- Turns a sputter target's shutter by hand from outside the vacuum.
- Datum: the source flange's vacuum face, z 0, with z outward. The shaft lies level.
- Guide: a PEEK bush from z 0 to 4, of 8.02 bore before it is pressed into its seat 0.05 tight, then a steel bore of 8.1 up to z 30. The shaft seals there and must not pull out.
- Knob: rests on the guide's end at z 30. It has an 8 mm bore, 18 deep, and an M4 set screw at z 41.
- Blade: 1 mm sheet of about 45 g, from z -146.4 to -145.4. Its hole is 8.1 across with flats 6.1 apart. It comes off for cleaning and must keep its angle to the knob.
- The blade swings 100° and should stay put. Its weight acts 45 mm beside the shaft, at z -128.
- Air presses inward with 5 N.
- Make 60 a year.

A bush guides this shaft, so it is turned from 304 bar and ground to 7.94. Pressing closes the bush's bore by about 0.05, to 7.97, which leaves about 0.03 play.

Two grooves of 5.7 root, 2 wide, lie at z 17 and 23. In the 8.1 bore they squeeze a 1.5 cord by 20%. The rings' friction is meant to hold the blade against 0.45 N x 45 = 20 N·mm; that needs a test.

Air pushes the knob onto the guide. A clip in a groove just inside z 0 stops the shaft from being pulled out.

The inner end has flats 6 apart, only 0.9 long. The blade is 1 thick, so the M4 screw's washer clamps the blade and not the shaft. The knob's flat is parallel to them, which fixes the blade's angle.

The clip groove, 6 across, is the weakest place under the overhang: (0.45 N x 128 + 0.55 N x 73) / 21 mm³ = 5 MPa.

CAD program (build123d, mm):

```python
"""Source spindle."""

from math import cos, radians, sin
from build123d import *

def polar(radius, angle):
    return (radius * cos(radians(angle)), radius * sin(radians(angle)))


PITCH = {2.5: 0.45, 3: 0.5, 4: 0.7, 5: 0.8, 6: 1, 8: 1.25, 10: 1.5, 12: 1.75}
CORE = {2.5: 2.05, 3: 2.5, 4: 3.3, 5: 4.2, 6: 5, 8: 6.8, 10: 8.5, 12: 10.2}  # tapping drills
SPINDLE_FLATS = 6
BLADE_T = 1
SPINDLE_GROUND = 7.94
KNOB_FLAT = 12
SCREW_FLAT = 3.2
GLAND_TOP = 30
HEAD_TILT, HEAD_AT = 35, (0, 12, -116)  # the target's seat
BLADE_GAP, BLADE_BEND = 13.5, -27  # the shutter above the seat, and where its tab turns up
CUT = Mode.SUBTRACT
CENTRE = [(0, 0)]
ON_BASE = (Align.CENTER, Align.CENTER, Align.MIN)


def rod(d, z0, z1, at=CENTRE, on=Plane.XY, mode=Mode.ADD):
    with Locations(*[on.location * Pos(x, y, min(z0, z1)) for x, y in at]):
        Cylinder(d / 2, abs(z1 - z0), align=ON_BASE, mode=mode)


def bore(d, z0, z1, at=CENTRE, on=Plane.XY):
    rod(d, z0, z1, at, on, CUT)


def tapped(size, z0, z1, at=CENTRE, on=Plane.XY):
    """Blind threads from z0 to z1, with the core hole two pitches deeper."""
    bore(size, z0, z1, at, on)
    bore(CORE[size], z1, z1 + 2 * PITCH[size] * (1 if z1 > z0 else -1), at, on)


def raised(sketch, z0, z1, on=Plane.XY, mode=Mode.ADD):
    extrude(sketch.moved(on.location * Pos(0, 0, min(z0, z1))), abs(z1 - z0), dir=on.z_dir, mode=mode)


def oblong(w, h, r=0, at=CENTRE):
    with BuildSketch() as sketch:
        with Locations(*at):
            RectangleRounded(w, h, r) if r else Rectangle(w, h)
    return sketch.sketch


def outline(*points):
    """A polygon; a third number rounds that corner."""
    with BuildSketch() as sketch:
        with BuildLine():
            Polyline(*[p[:2] for p in points], close=True)
        make_face()
        for x, y, r in (p for p in points if len(p) == 3):
            fillet(sketch.vertices().sort_by_distance((x, y, 0))[0], r)
    return sketch.sketch


def block(x0, x1, y0, y1, z0, z1, r=0, mode=Mode.ADD):
    raised(oblong(abs(x1 - x0), abs(y1 - y0), r, [((x0 + x1) / 2, (y0 + y1) / 2)]), z0, z1, mode=mode)


def turned(*profile, on=Plane.XY, mode=Mode.ADD):
    """Revolves (diameter, height) points."""
    section = outline(*[(d / 2, *rest) for d, *rest in profile])
    revolve(section.moved(on.location * Plane.XZ.location).faces(), Axis(on.origin, on.z_dir), mode=mode)


def spindle(inner, seat, outer, seals):
    """A shutter's ground shaft along z: blade flats at inner, a DIN 6799 groove under seat, O-ring grooves, and a flat for the knob's screw."""
    rod(SPINDLE_GROUND, inner - BLADE_T + 0.1, outer)
    for root, z0, z1 in [(6, seat - 0.85, seat - 0.1), *[(5.7, z - 1, z + 1) for z in seals]]:
        turned((root, z0), (9, z0), (9, z1), (root, z1), mode=CUT)
    for side in (-1, 1):
        block(-5, 5, side * SPINDLE_FLATS / 2, side * 5, inner - BLADE_T, inner, mode=CUT)
    block(-5, 5, -SCREW_FLAT, -5, outer - KNOB_FLAT, outer, mode=CUT)
    tapped(4, inner - BLADE_T, inner + 6)


HEAD = Plane(HEAD_AT, x_dir=(-1, 0, 0), z_dir=(0, *polar(1, -HEAD_TILT)))  # z toward the wafer, y toward the flange


def from_head(y, z):
    """A point of the head's middle plane, as (y, z) on the flange."""
    return tuple(HEAD.from_local_coords((0, y, z)))[1:]


BLADE_TAB_Z = from_head(BLADE_BEND, BLADE_GAP)[1] + BLADE_T / 2
SOURCE_SPINDLE_SEALS = (17, 23)

with BuildPart() as shaft:
    spindle(BLADE_TAB_Z, 0, GLAND_TOP + 17, SOURCE_SPINDLE_SEALS)

result = shaft.part
```
